- Lies under the screw heads in the hubs of a robot's aluminium arm, so that the heads do not crush the casting, which yields at 165 MPa.
- Datum: the centre of a flat-floored round pocket, 126 mm across. Angles run anticlockwise.
- Twelve M8 screws, heads 13 mm across, 29 kN each: at radius 53 mm, 12, 30 and 48°; at radius 39 mm, 19°; all repeated every 120°.
- Three 6 mm dowels stand 2 mm above the floor at radius 39 mm: 41, 161 and 281°.
- Grease plug M8 at radius 32 mm, 330°, to be reached with the disc in place.
- Earth screw M5 at radius 45 mm, 80°, in one of the two hubs.
- 400 a year.

Bare M8 heads would press on a ring of only 69 mm², and 29 kN on that is 420 MPa. The load has to spread before it reaches the aluminium.

Through 4 mm of steel, at 45°, it spreads to 21 mm across, which leaves about 280 mm² round the hole. That is roughly 100 MPa, and about 130 MPa where neighbouring screws share the metal. A 2 mm disc would spread it to 17 mm only and give 178 MPa, past the casting's yield.

C45 stands the pressure under the heads. The outline is a plain circle of 125 mm, which drops into the pocket. Laser cutting makes all holes in one go: 9 mm for the screws, 6.6 mm over the dowel ends, 11 mm over the grease plug and 5.5 mm for the earth screw. Both hubs take the same disc.

CAD program (FreeCAD, mm):

```python
"""Hub disc."""

import math
import FreeCAD as App
import Part
from FreeCAD import Vector

CLEAR = {3: 3.4, 4: 4.5, 5: 5.5, 6: 6.6, 8: 9, 10: 11, 12: 13.5}


def polar(r, angle):
    return r * math.cos(math.radians(angle)), r * math.sin(math.radians(angle))


CLUSTERS = (30, 150, 270)
RV_SCREWS = [polar(r, c + a) for c in CLUSTERS for r, a in ((53, -18), (53, 0), (53, 18), (39, -11))]
RV_DOWELS = [polar(39, c + 11) for c in CLUSTERS]
POCKET_D = 126
DISC_T = 4  # a steel disc in each pocket spreads the screws' preload on the aluminium
ARM_HOLES = RV_SCREWS
ARM_SLOTS = RV_DOWELS  # three dowels in radial slots centre and clock each hub
ARM_GREASE = [polar(32, -30)]  # grease inlets
ARM_EARTH = [polar(45, 80)]  # in the first hub only

disc = Part.makeCylinder((POCKET_D - 1) / 2, DISC_T)
cutters = []
for holes, d in ((ARM_HOLES, CLEAR[8]), (ARM_SLOTS, CLEAR[6]), (ARM_GREASE, CLEAR[10]), (ARM_EARTH, CLEAR[5])):
    for x, y in holes:
        cutters.append(Part.makeCylinder(d / 2, DISC_T + 2, Vector(x, y, -1)))

result = disc.cut(cutters)
Part.show(result)
```
